Grippers bolt to this plate at the end of a robot arm; behind it sits a force sensor.

1. The front is ISO 9409-1-50-4-M6: 63 mm spigot, 31.5 mm recess, four M6 on a 50 mm circle at 45°, and a 6 mm pin hole on that circle at 180°. Datum: this face, z = 0, measured backward.
2. The sensor's hub meets it at z = 11, with a 24 mm pilot 1.5 mm high. Four M3 screws on a 39 mm circle, the first at 22.5°, reach 6 mm in. A 3 mm dowel on that circle at -20° is fixed in this part and stands out 4 mm.
3. A soft foam ring, 66.2 to 72.4 mm across, presses on the back. Inside it the sensor's fixed rim, 49.6 to 66 mm across, stands 0.5 mm behind the back; nothing may touch it.
4. Load: 50 N and 10 N m.
5. Tools are changed often; splashing water occurs.
6. Outside diameter at most 80 mm. 6,000 a year.

With both faces fixed at 11 mm apart, what remains is to keep the holes out of each other's way. The part is turned from 6061-T6 and drilled.

The rim is 75 mm across, so its flat back covers the foam ring with about 1 mm to spare. Between the 6 mm deep front recess and the 1.8 mm seat for the sensor's pilot, a 3.2 mm web stays closed.

The M6 threads are blind: 8 mm of full thread in a flat-bottomed hole 9.5 mm deep, which leaves 1.5 mm closed. Threads through all 11 mm would grip longer, but they would open inside the foam ring: water would reach the sensor whenever a tool is off, and a screw that goes more than 11.5 mm in would press on the sensor's fixed rim and falsify its reading. The threads are milled, as the 1.5 mm of hole below them is too short for the lead of a common tap. Tool screws may reach 8 mm in, 1.3 times their diameter. The M3 threads are blind, 7 mm deep with the drill going to 8.5, which leaves 2.5 mm to the front. Standing 22.5° from the M6 holes, they keep 5.7 mm of metal between. At 10 N m of tilt the most loaded M3 screw sees 2 × 10 / (4 × 0.0195) = 256 N. The dowel hole is reamed for a press fit.

The model, in OpenSCAD:

```openscad
// Tool flange. Its front is at z = 0 and its back at z = -11: depths that the brief counts backward are negative here.

$fn = 96;
eps = 0.01;

PORT_R = 37.5;
LEAD_IN = 0.4;
PIN_TIGHT = -0.02;
PITCH = [[3, 0.5], [6, 1]];
TOOL_SPIGOT_R = 31.5;
TOOL_SPIGOT = 6.5;
TOOL_FLANGE = 11;
TOOL_CIRCLE = 25;
TOOL_RECESS_R = 15.75;
TOOL_RECESS = 6;
TOOL_PIN = 6;
// depths of the M6 threads and of their flat-bottomed holes, which stay closed toward the sensor
TOOL_THREAD = 8;
TOOL_DRILL = 9.5;
SENSOR_HUB_CIRCLE = 19.5;
SENSOR_PILOT_R = 12;
SENSOR_PILOT = 1.5;
SENSOR_DOWEL = 3;
SENSOR_DOWEL_DEPTH = 4;
SENSOR_DOWEL_ANGLE = -20;

function pitch(size) = lookup(size, PITCH);

function spaced(count, start = 0) = [for (k = [0 : count - 1]) start + k * 360 / count];

// Places on a circle, whose z points up (way = 1) or down (way = -1).
module bolt_circle(radius, angles, z, way = 1) {
    for (a = angles)
        rotate([0, 0, a])
            translate([radius, 0, z])
                rotate([way < 0 ? 180 : 0, 0, 0])
                    children();
}

// A hole that goes down from its place.
module drill(d, depth) {
    translate([0, 0, -depth])
        cylinder(d = d, h = depth + eps);
}

// A blind thread, drilled three pitches deeper.
module tap(size, depth) {
    drill(size, depth);
    drill(size - pitch(size), depth + 3 * pitch(size));
}

// A blind reamed hole; the drill goes a little deeper than the reamer.
module ream(d, depth) {
    pilot = round(d) - 0.2;
    drill(d, depth);
    rotate_extrude()
        polygon([
            [0, eps],
            [pilot / 2, eps],
            [pilot / 2, -depth - 0.5],
            [0, -depth - 0.5 - 0.3 * pilot]
        ]);
}

TOOL_BOLTS = spaced(4, 45);
HUB_SCREWS = spaced(4, 22.5);

tool_flange_outside = [
    [TOOL_SPIGOT_R - 0.5, 0],
    [TOOL_SPIGOT_R, -0.5],
    [TOOL_SPIGOT_R, -TOOL_SPIGOT],
    [PORT_R - 1.5, -TOOL_SPIGOT],
    [PORT_R, -TOOL_SPIGOT - 1.5],
    [PORT_R, LEAD_IN - TOOL_FLANGE],
    [PORT_R - LEAD_IN, -TOOL_FLANGE]
];

// It centres the flange on the force sensor's pilot.
tool_flange_seat = [
    [SENSOR_PILOT_R + LEAD_IN, -TOOL_FLANGE],
    [SENSOR_PILOT_R, LEAD_IN - TOOL_FLANGE],
    [SENSOR_PILOT_R, SENSOR_PILOT + 0.3 - TOOL_FLANGE],
    [0, SENSOR_PILOT + 0.3 - TOOL_FLANGE]
];

tool_flange_recess = [
    [0, -TOOL_RECESS],
    [TOOL_RECESS_R, -TOOL_RECESS],
    [TOOL_RECESS_R, -LEAD_IN],
    [TOOL_RECESS_R + LEAD_IN, 0]
];

module tool_flange() {
    difference() {
        rotate_extrude($fn = 240)
            polygon(concat(tool_flange_outside, tool_flange_seat, tool_flange_recess));

        bolt_circle(TOOL_CIRCLE, TOOL_BOLTS, 0) {
            drill(6, TOOL_THREAD);  // three pitches more, as tap() drills, would come out at the back
            drill(6 - pitch(6), TOOL_DRILL);
        }
        bolt_circle(TOOL_CIRCLE, [180], 0)
            ream(TOOL_PIN, TOOL_RECESS);
        bolt_circle(SENSOR_HUB_CIRCLE, HUB_SCREWS, -TOOL_FLANGE, -1)
            tap(3, 7);
        bolt_circle(SENSOR_HUB_CIRCLE, [SENSOR_DOWEL_ANGLE], -TOOL_FLANGE, -1)
            ream(SENSOR_DOWEL + PIN_TIGHT, SENSOR_DOWEL_DEPTH);
    }
}

tool_flange();
```
